This piece carries the front of a table radio on a sideboard and is in full view under a walnut-veneered cabinet. It should lift the cabinet 20 to 30 mm and stand steadily on a top that isn't quite flat.

Measure from the cabinet's front face, its centre line and its underside. The underside is flat for 205 mm each side of centre; beyond that the corners curve up. Two 3.5 mm wood screws come down out of it, 160 mm each side of centre and 24 mm behind the front face, and stand 18 mm proud. Two bolt heads on 9 mm washers are 150 mm each side and 46 mm back, and must stay free. Side runners butt against the rear of this piece and continue the shape of its ends.

If the set is tipped forward, its whole 13 kg (130 N) can come on one end. Dry, heated room. 3,000 a year.

The rail shows, so it is walnut, routed from a batten and lacquered. It is 24 mm high: the screws go 18 mm in, their 2.5 mm pilot holes go 19, and 5 mm of wood is left below. At 36 mm deep it ends 5.5 mm short of the bolt washers.

A straight bottom edge would rock on a slightly crowned top. I relieve the middle by 4 mm over about 286 mm, which leaves a foot some 65 mm wide at each end. With all 130 N flat on one foot the pressure is 130 / (65 × 36) = 0.06 MPa, which is nothing for walnut. Tipped forward, the set stands on the foot's front edge alone. Walnut bears about 7 MPa across the grain, so that edge flattens until it is 130 / (65 × 7) = 0.3 mm wide, a faint mark at worst. The relief runs out in round ends, so a cutter leaves them finished.

The top is 402 mm long and stays on the 410 mm flat of the cabinet. The ends swell to 416 mm at the toe in a convex curve of 36 mm radius, which a runner moulding can repeat. The pilot holes are drilled in a jig.

CAD program (FreeCAD, mm):

```python
"""Plinth rail, seen from the front.

x is from the centre line and y is up from the table, so the cabinet's underside is at y = 24.
z = 0 is the cabinet's front face, and the rail runs back to z = -36.
"""

import math

import FreeCAD as App
import Part
from FreeCAD import Vector

PLINTH_W, PLINTH_H, PLINTH_LEAN, RELIEF_W, RELIEF_H = 416, 24, 7, 286, 4
RAIL_D = 36
SIDES = (-1, 1)
PILOT = 2.5
PLINTH_PILOT = 19
RAIL_SCREW = (160, 24)
END_R = 36

# The plinth's right end as seen from the front: an arc bulging outward from toe to top
toe, top = (PLINTH_W / 2, 0), (PLINTH_W / 2 - PLINTH_LEAN, PLINTH_H)
chord = math.hypot(PLINTH_LEAN, PLINTH_H)
sag = END_R - math.sqrt(END_R**2 - (chord / 2) ** 2)
mid = (
    (toe[0] + top[0]) / 2 + sag * PLINTH_H / chord,
    PLINTH_H / 2 + sag * PLINTH_LEAN / chord,
)

relief_r = 15
relief_x = (RELIEF_W + 10) / 2 - relief_r
relief_y = RELIEF_H - relief_r
low, high = relief_y - relief_r, relief_y + relief_r
relief_edges = [
    Part.LineSegment(Vector(-relief_x, low, 0), Vector(relief_x, low, 0)),
    Part.Arc(
        Vector(relief_x, low, 0),
        Vector(relief_x + relief_r, relief_y, 0),
        Vector(relief_x, high, 0),
    ),
    Part.LineSegment(Vector(relief_x, high, 0), Vector(-relief_x, high, 0)),
    Part.Arc(
        Vector(-relief_x, high, 0),
        Vector(-relief_x - relief_r, relief_y, 0),
        Vector(-relief_x, low, 0),
    ),
]
relief = Part.Face(Part.Wire([e.toShape() for e in relief_edges])).extrude(
    Vector(0, 0, -RAIL_D)
)

rail_edges = [
    Part.LineSegment(Vector(-toe[0], toe[1], 0), Vector(*toe, 0)),
    Part.Arc(Vector(*toe, 0), Vector(*mid, 0), Vector(*top, 0)),
    Part.LineSegment(Vector(*top, 0), Vector(-top[0], top[1], 0)),
    Part.Arc(
        Vector(-top[0], top[1], 0),
        Vector(-mid[0], mid[1], 0),
        Vector(-toe[0], toe[1], 0),
    ),
]
rail = Part.Face(Part.Wire([e.toShape() for e in rail_edges])).extrude(
    Vector(0, 0, -RAIL_D)
)
rail = rail.cut(relief)

for s in SIDES:
    pilot = Part.makeCylinder(
        PILOT / 2,
        PLINTH_PILOT,
        Vector(s * RAIL_SCREW[0], PLINTH_H, -RAIL_SCREW[1]),
        Vector(0, -1, 0),
    )
    rail = rail.cut(pilot)

result = rail
Part.show(result)
```
